Our benchtop spin coater closes its bowl with a hinged quartz lid, 5 mm thick, and I need the handle that lifts it. It stands square on the lid, 270 mm from the hinge axis, over a hole lined by a sleeve of 4.2 mm bore. A soft washer, 16 mm across and 1 mm thick, lies between handle and quartz. Under the lid hangs a magnet holder 8 mm deep with a 4.5 mm hole; the joint that holds the handle has to hold this too. The lid's weight pulls with 1.2 N m and the hinges resist with 1.6 N m, so a lift takes 2.8 / 0.27 = 10 N. Hands are gloved and may be wet with photoresist, PGMEA, acetone or isopropanol. There is 65 mm of height above the washer. We build 200 machines a year, with one handle each.

A gloved hand needs an edge to hook under, so the knob is a mushroom: a 30 mm head on a waist that narrows to about 13 mm. The head overhangs the waist by some 8 mm, and its underside starts 13 mm above the base, which leaves room for fingertips in gloves. The rim is rounded to 2 mm so that it does not cut a glove.

It is turned from 316 stainless bar and polished. The four liquids leave the steel alone, and a smooth surface wipes clean of resist.

The base is 17 mm across and covers the 16 mm washer, so no steel touches the quartz. One M4 x 20 screw comes up from below. Magnet holder, lid and washer take 8 + 5 + 1 = 14 mm of it, which leaves 6 mm in the knob. The thread is 10.5 mm deep, so the screw clamps the stack before it can bottom.

The part in build123d (millimetres):

```python
"""Knob."""

from build123d import *

PITCH = {3: 0.5, 4: 0.7, 5: 0.8, 6: 1, 8: 1.25}
DRILL_POINT = 0.3  # length of a point of 118 degrees, in diameters
KNOB_D, KNOB_H, KNOB_BASE_D, KNOB_WAIST_H, KNOB_RIM_H = 30, 19.5, 17, 13, 15
KNOB_WAIST_R, KNOB_RIM_R, KNOB_CROWN_R = 9.5, 2, 165
KNOB_TAP = (4, 10.5)
FLIP = Rot(180, 0, 0)
BELOW = (Align.CENTER, Align.CENTER, Align.MAX)


def outline(*corners, plane=Plane.XY):
    """A polygon; a third number rounds that corner."""
    with BuildSketch(plane) as sketch:
        turn = sum(a[0] * b[1] - a[1] * b[0] for a, b in zip(corners, corners[1:] + corners[:1]))
        Polygon(*[c[:2] for c in (corners if turn > 0 else corners[::-1])], align=None)
        for corner in corners:
            if len(corner) == 3:
                fillet(sketch.vertices().sort_by_distance((*corner[:2], 0))[0], corner[2])
    return sketch.sketch


def profile(*corners):
    """Half the section of a turned piece, as radius and height."""
    return outline(*corners, plane=Plane.XZ)


def drill(places, d, depth):
    """Holes that end in the drill's point, running down each place's z."""
    with BuildPart() as tool:
        revolve(profile((0, 0), (d / 2, 0), (d / 2, -depth), (0, -depth - DRILL_POINT * d)), Axis.Z)
    with Locations(*places):
        add(tool.part, mode=Mode.SUBTRACT)


def bore(places, d, depth):
    """Flat-bottomed holes."""
    with Locations(*places):
        Cylinder(d / 2, depth, align=BELOW, mode=Mode.SUBTRACT)


def core_size(d, pitch=None):
    return round(d - (pitch or PITCH[d]), 1)


def tap_hole_depth(depth, pitch):
    return round(depth + 3 * pitch, 1)


def tap(places, d, depth, pitch=None):
    """Blind threads, drilled three pitches deeper."""
    bore(places, d, depth)
    drill(places, core_size(d, pitch), tap_hole_depth(depth, pitch or PITCH[d]))


rim, base = KNOB_D / 2, KNOB_BASE_D / 2
with BuildPart() as knob:
    with BuildSketch(Plane.XZ) as section:
        with BuildLine():
            Polyline((0, KNOB_H), (0, 0), (base, 0), (base, 1))
            waist = RadiusArc((base, 1), (base + 0.5, KNOB_WAIST_H), KNOB_WAIST_R)
            head = Polyline(waist @ 1, (rim, KNOB_RIM_H), (rim, KNOB_H - 0.7))
            RadiusArc(head @ 1, (0, KNOB_H), -KNOB_CROWN_R)
        make_face()
        fillet(section.vertices().group_by(Axis.X)[-1], KNOB_RIM_R)
    revolve(axis=Axis.Z)
    tap([FLIP], *KNOB_TAP)

result = knob.part
```
